- Head of a drone's nose wheel fork: joins the sliding piston to two fork plates and to the link that keeps it straight.
- Datum: the centre of the piston's foot; x aft, y right, z up.
- Piston: 20 mm, its foot level with the crown's; it stays in for good.
- Fork plates: inner faces at y = ±26, each held by two M5 × 12 screws at x = ±8, z = 10, through 5 mm of plate.
- Link: 9.8 mm thick, from y = 0 to the right. A shoulder screw (6 mm, 10 mm long) at x = −34, z = 10 is screwed into it, and the crown turns on the shoulder.
- The tyre's top is 11 mm below.
- Load: an estimated 3,100 N upward and 1,550 N aft at the wheel's axle (x = 8, z = −76); 2.9 N m of steering.
- Mud and rain. Twelve a year.

Four pieces meet here from four directions, so I mill the crown from 6061 bar in two set-ups, ream and tap it in a jig, and anodise it.

The block is 52 mm wide, which sets the fork plates apart, 32 mm long and 20 mm high. The bore of 20.05 mm then has about 1,180 mm² of bond between its chamfers, and 3,100 N makes 2.6 MPa. The aft push also bends this joint: 1,550 × 86 + 3,100 × 8 makes 158 N m, which presses the bore's ends with some 135 MPa, about half of the alloy's yield. An M4 set screw from behind is a second hold.

Each side has two M5 threads, 11 mm deep. The screws use 7 mm, and the holes end clear of the piston's bore. The wheel's push turns each plate with 79 N m on screws 16 mm apart, so the worst one takes about 5.7 kN in shear. That is some 400 MPa in its thread, so they must be of class 10.9.

A lug runs forward past the link's axis. It is 9.8 mm thick and lies just left of the middle, so it sits beside the link and turns on the 10 mm shoulder with 0.2 mm of end play. Its hole is 6.05 mm. The corners where the lug leaves the block are rounded to 4.2 mm, which suits the cutter and spares the root.

CAD program (CadQuery, mm):

```python
"""Fork crown. The origin is the middle of its bore, 10 mm above the piston's foot; X aft, Y right, Z up."""

import math
import cadquery as cq

LEAD_IN = 0.5
PITCH = {2.5: 0.45, 3: 0.5, 4: 0.7, 5: 0.8, 6: 1, 8: 1.25}  # ISO metric coarse
RUN = 0.05
PISTON_D = 20
CROWN_THREAD_L = 11
COLLAR_H = 20
LUG_W = 10
LUG_X = 34
CROWN = (32, 52)
TORQUE_LINK_T = 9.8
SHOULDER_BORE = 6.05
FORK_SCREW_X = 8


def frame(origin, z_dir, x_dir=(1, 0, 0)):
    return cq.Location(cq.Plane(origin=origin, xDir=x_dir, normal=z_dir))


def turned(profile):
    """A solid of revolution about Z from (radius, z) points."""
    return cq.Workplane("XZ").polyline(profile).close().revolve(360, (0, 0, 0), (0, 1, 0))


def tap_drill(d):
    return round((d - PITCH[d]) * 20 + 0.01) / 20


def tapped(d, depth):
    """A blind tapped hole down from z = 0, with its tapping drill's point."""
    r, floor = tap_drill(d) / 2, -depth - 2 * PITCH[d]
    return turned([(0, 0), (d / 2, 0), (d / 2, -depth), (r, -depth), (r, floor), (0, floor - r * math.tan(math.radians(31)))])


def lugged_block(hub, low, high):
    """A hub with a lug that points forward, between two y."""
    lug = (
        cq.Workplane("XY")
        .box(LUG_X + 8, high - low, COLLAR_H, centered=(False, False, True))
        .translate((-LUG_X - 8, low, 0))
    )
    x = -CROWN[0] / 2
    roots = cq.selectors.BoxSelector((x - 1, low - 0.05, -1), (x + 1, high + 0.05, 1))
    return hub.union(lug).edges("|Z").edges(roots).fillet(4.2)


CROWN_SCREWS = [frame((i * FORK_SCREW_X, j * CROWN[1] / 2, 0), (0, j, 0)) for j in (-1, 1) for i in (-1, 1)]

block = cq.Workplane("XY").box(*CROWN, COLLAR_H).edges("|Z").fillet(3)
part = (
    lugged_block(block, -(LUG_W + TORQUE_LINK_T) / 2, -(LUG_W - TORQUE_LINK_T) / 2)
    .faces(">Z")
    .workplane(origin=(0, 0, 0))
    .hole(PISTON_D + RUN)
    .edges("%CIRCLE")
    .edges(cq.selectors.RadiusNthSelector(-1))
    .chamfer(LEAD_IN)
)
part = part.cut(cq.Workplane("XZ").center(-LUG_X, 0).circle(SHOULDER_BORE / 2).extrude(2 * LUG_W, both=True))
part = part.cut(cq.Workplane("YZ").circle(2).extrude(CROWN[0]))
for screw in CROWN_SCREWS:
    part = part.cut(cq.Workplane(obj=tapped(5, CROWN_THREAD_L).val().moved(screw)))

result = part
```
